- Job: carry an underwater vehicle's floor from its lifting bars when a davit picks it up. Four stand in each vehicle; 48 are needed a year.
- Datum: the floor's top face. The lifting bar's underside is 292 mm above it.
- Below: a 20 mm plastic floor with a 9 mm hole. An M8 x 35 screw comes up through it and a 1.6 mm washer.
- Above: a 15 mm steel bar with a 9 mm hole. An M8 x 30 screw comes down through it.
- Load: 544 N of tension with the vehicle hanging still from an end eye; allow three times that for a seaway.
- Environment: seawater, with wet storage between dives.

The part is a spacer and a tension link in one, so a plain round bar with a thread in each end does both jobs. Stainless 316 is usual in seawater, but it can pit in crevices that stay wet between dives, here in the threads and at the seated ends. So the screws go in with threadlocker, which fills the threads, the vehicle is rinsed with fresh water after each day's diving, and the screws are drawn once a year to look for pits; a pitted rod or screw is replaced. Bright bar needs no turning along its length: it is cut, faced to 292 mm, chamfered 0.5 mm and tapped, then passivated.

The lower screw enters by 35 − 1.6 − 20 = 13.4 mm and the upper by 30 − 15 = 15 mm. Threads 18 mm deep let both clamp before they bottom, and the tapping drill runs deeper still.

A diameter of 14 mm leaves 3 mm of wall round the M8 thread. That section is 154 − 50 = 104 mm², so 1,630 N gives only 16 MPa. Strength would allow a thinner bar, but the wall at the thread and the seat round a 9 mm hole would shrink with it. Each rod weighs about 0.34 kg.

The part in build123d (millimetres):

```python
"""Tie rod."""

import math
from build123d import *

Z = Vector(0, 0, 1)
FOOT = (Align.CENTER, Align.CENTER, Align.MIN)
PITCH = {3: 0.5, 4: 0.7, 5: 0.8, 6: 1, 8: 1.25, 10: 1.5, 14: 1.5, 16: 1.5, 18: 1.5, 24: 1.5, 30: 1.5, 45: 1.5}
DRILL_POINT = 140
PLATE = 20
FLOOR_Z = 170
DECK_Z = 497
FLOOR_TOP = FLOOR_Z + PLATE
TIE_D = 14
CROSS_BAR = (260, 36, 15)


def boss(spots, way, d, length, mode=Mode.ADD):
    with Locations(*[Plane(spot, z_dir=way) for spot in spots]):
        Cylinder(d / 2, length, align=FOOT, mode=mode)


def drill(spots, way, d, depth, point=False):
    boss(spots, way, d, depth, Mode.SUBTRACT)
    if point:
        with Locations(*[Plane(Vector(spot) + way * depth, z_dir=way) for spot in spots]):
            Cone(d / 2, 0, d / 2 / math.tan(math.radians(DRILL_POINT / 2)), align=FOOT, mode=Mode.SUBTRACT)


def tap(spots, way, d, depth, pilot=None):
    """Blind threads, with the tapping drill's hole three pitches deeper."""
    drill(spots, way, d, depth)
    drill(spots, way, round(d - PITCH[d] + 0.01, 1), pilot or depth + 3 * PITCH[d], point=True)


d = TIE_D
length = DECK_Z - CROSS_BAR[2] - FLOOR_TOP
thread = 8
depth = 18

with BuildPart() as bar:
    Cylinder(d / 2, length, align=FOOT)
    chamfer(bar.edges().filter_by(GeomType.CIRCLE), 0.5)
    tap([(0, 0, 0)], Z, thread, depth)
    tap([(0, 0, length)], -Z, thread, depth)

result = bar.part
```
